- Joins two folding propeller blades to a drone motor. Datum: rotor axis on the motor's seat.
- Motor: seat 24 mm across, pilot 6 mm across and 3 mm high, two M3 threads 7 mm either side of the axis.
- Blades: each swings about an axis 22 mm from the rotor's, in line with the M3 threads. Its eye is 20 mm across and 7 mm thick, with a 10.2 mm bore, a 1 mm washer below and a rubber one above, 1.2 mm thick and squeezed to 1 mm. Its shank, which meets the stop, is 15 mm wide at 3 mm from the blade's axis and 18.5 mm wide at 12 mm.
- Each blade must fold about 120° either way and then meet a stop.
- A retaining plate lies on top, held by the motor's two screws and by an M4 screw on each blade axis.
- Load per blade at 6,000 rpm: 1,260 N outward, 34 N lift. Torque 1.6 N m.
- Outdoors, spray mist. 1,920 a year.

The blades' outward pull governs. If screws served as pivots, it would bend them at their threads. So each pivot is a 10 mm stud in one piece with the hub.

Taken as a cantilever, a stud sees 1,260 N × 4.5 mm / 96 mm³ = 59 MPa at its root, with the M4 hole allowed for. That is far below what 7075-T6 yields at, and leaves room for fatigue.

The base is 6 mm thick and 64 mm long, 20 mm wide under the eyes and 24 mm at the motor's seat. The studs rise 9 mm above it, for the eye and its two washers. A post of 21.4 x 10 mm rises to the same height. It supports the plate, carries the motor screws and stops the folded blades. An open eye clears it by 1.3 mm.

It is milled. Studs, post, outline and every hole come from one set-up, so that the blades run true to the pilot bore.

The part in FreeCAD (millimetres):

```python
"""Hub. The blades turn on two studs that are one with the hub, so no screw carries their pull."""

import FreeCAD as App
import Part
from FreeCAD import Vector

CORNER = 4.5
CLEAR = {3: 3.4, 4: 4.5, 5: 5.5}  # clearance holes
TAP_DRILL = {3: 2.5, 4: 3.3, 5: 4.2, 6: 5}
SEAT_D = 24
PILOT_D = 6
PIVOT_R = 22
HUB_SCREW = 7
EYE_D = 20
ROOT_T = 7
WASHER_T = 1
HUB_T = 6
POST = (21.4, 10)
POST_TOP = HUB_T + ROOT_T + 2 * WASHER_T
PIVOT_D = 10
PIVOT_THREAD = 10.5


def slot(centres, d, height):
    x, r = centres / 2, d / 2
    edges = [
        Part.LineSegment(Vector(-x, -r, 0), Vector(x, -r, 0)).toShape(),
        Part.Arc(Vector(x, -r, 0), Vector(x + r, 0, 0), Vector(x, r, 0)).toShape(),
        Part.LineSegment(Vector(x, r, 0), Vector(-x, r, 0)).toShape(),
        Part.Arc(Vector(-x, r, 0), Vector(-x - r, 0, 0), Vector(-x, -r, 0)).toShape(),
    ]
    return Part.Face(Part.Wire(edges)).extrude(Vector(0, 0, height))


def hub_outline(end_d, middle_d):
    plan = slot(2 * PIVOT_R, end_d, HUB_T)
    plan = plan.fuse(Part.makeCylinder(middle_d / 2, HUB_T)).removeSplitter()
    # upright edges where the middle meets the straight sides
    corners = [
        e for e in plan.Edges
        if abs(e.CenterOfMass.z - HUB_T / 2) < 1e-4
        and abs(e.CenterOfMass.x) < middle_d / 2
        and abs(e.CenterOfMass.y) > 1
    ]
    return plan.makeFillet(2 * CORNER, corners)


hub = hub_outline(EYE_D, SEAT_D)
posts = [slot(POST[0] - POST[1], POST[1], POST_TOP)]
for x in (PIVOT_R, -PIVOT_R):
    posts.append(Part.makeCylinder(PIVOT_D / 2, POST_TOP, Vector(x, 0, 0)))
hub = hub.multiFuse(posts).removeSplitter()

hub = hub.cut(Part.makeCylinder(PILOT_D / 2, POST_TOP))
for x in (HUB_SCREW, -HUB_SCREW):
    hub = hub.cut(Part.makeCylinder(CLEAR[3] / 2, POST_TOP, Vector(x, 0, 0)))
for x in (PIVOT_R, -PIVOT_R):
    hub = hub.cut(Part.makeCylinder(TAP_DRILL[4] / 2, POST_TOP, Vector(x, 0, 0)))
    hub = hub.cut(Part.makeCylinder(4 / 2, PIVOT_THREAD, Vector(x, 0, POST_TOP - PIVOT_THREAD)))

result = hub
Part.show(result)
```
